A hatch covers the filling opening in a load body's roof and has to shed rain, yet be light enough to lift by hand. The opening's raised curb is 1,440 × 960 mm outside and 25 mm high. The hatch turns on a crosswise axis 130 mm above the roof and 97 mm in front of the curb's front face, and opens to 100°. Springs on that axis give about 60 N m of lift when shut; other hatch parts use up some of it. The cover itself is what's needed here, 20 a year.

Weight and runoff decide this part. I fold a shallow pan from 2 mm aluminium 5052-H32, which bends well and needs little care outdoors. It weighs about 8 kg. With its middle 565 mm from the axis it asks 8.2 × 9.81 × 0.565 = 45 N m; in steel it would ask about 130 N m, more than twice the springs' lift.

The pan measures 1,460 × 1,000 mm and rests on the curb. Its 18 mm flanges lap 16 mm down the outside, so water drips clear of the opening, and they stiffen the sheet. The corners are relieved so that all four flanges fold freely.

The front flange swings under the axis toward the curb. I set the pan forward to leave 30 mm there, and the flange's lower edge passes the curb's rounded corner by about 6 mm.

CAD program (build123d, mm):

```python
"""Box lid."""

from build123d import *

BOX_T = 2
LID = (1460, 1000, 18)


def outline(points, mode=Mode.ADD):
    area = sum(a[0] * b[1] - a[1] * b[0] for a, b in zip(points, [*points[1:], points[0]]))
    return Polygon(*(points if area > 0 else points[::-1]), align=None, mode=mode)


def corners(sketch, points):
    return [sketch.vertices().sort_by_distance((*p, 0))[0] for p in points]


def bent_section(path, t, radius):
    """The section of a folded sheet: path follows one face, the metal lies to its left."""
    points = [Vector(*p) for p in path]
    ways = [(b - a).normalized() for a, b in zip(points, points[1:])]
    lefts = [Vector(-w.Y, w.X) for w in ways]
    far = [p + (a + b) * (t / (1 + a.dot(b))) for p, a, b in zip(points, [lefts[0], *lefts], [*lefts, lefts[-1]])]
    with BuildSketch() as section:
        outline([(p.X, p.Y) for p in (*points, *reversed(far))])
        for k in range(1, len(path) - 1):
            inner, outer = (far[k], points[k]) if ways[k - 1].cross(ways[k]).Z > 0 else (points[k], far[k])
            fillet(corners(section, [(inner.X, inner.Y)]), radius)
            fillet(corners(section, [(outer.X, outer.Y)]), radius + t)
    return section.sketch


def folded(path, t, width, plane=Plane.XZ, radius=None):
    with BuildPart() as part:
        with BuildSketch(plane):
            add(bent_section(path, t, radius or t))
        extrude(amount=width / 2, both=True)
    return part.part


def pan(a, b, depth, t):
    """A tray with four flanges and relieved corners; its face lies on z = 0, the flanges point down."""
    with BuildPart() as part:
        for plane, along, across in ((Plane.XZ, a, b), (Plane.YZ, b, a)):
            add(folded([(along / 2, -depth), (along / 2, 0), (-along / 2, 0), (-along / 2, -depth)], t, across - 6 * t, plane))
    return part.part


result = pan(*LID, BOX_T)
```
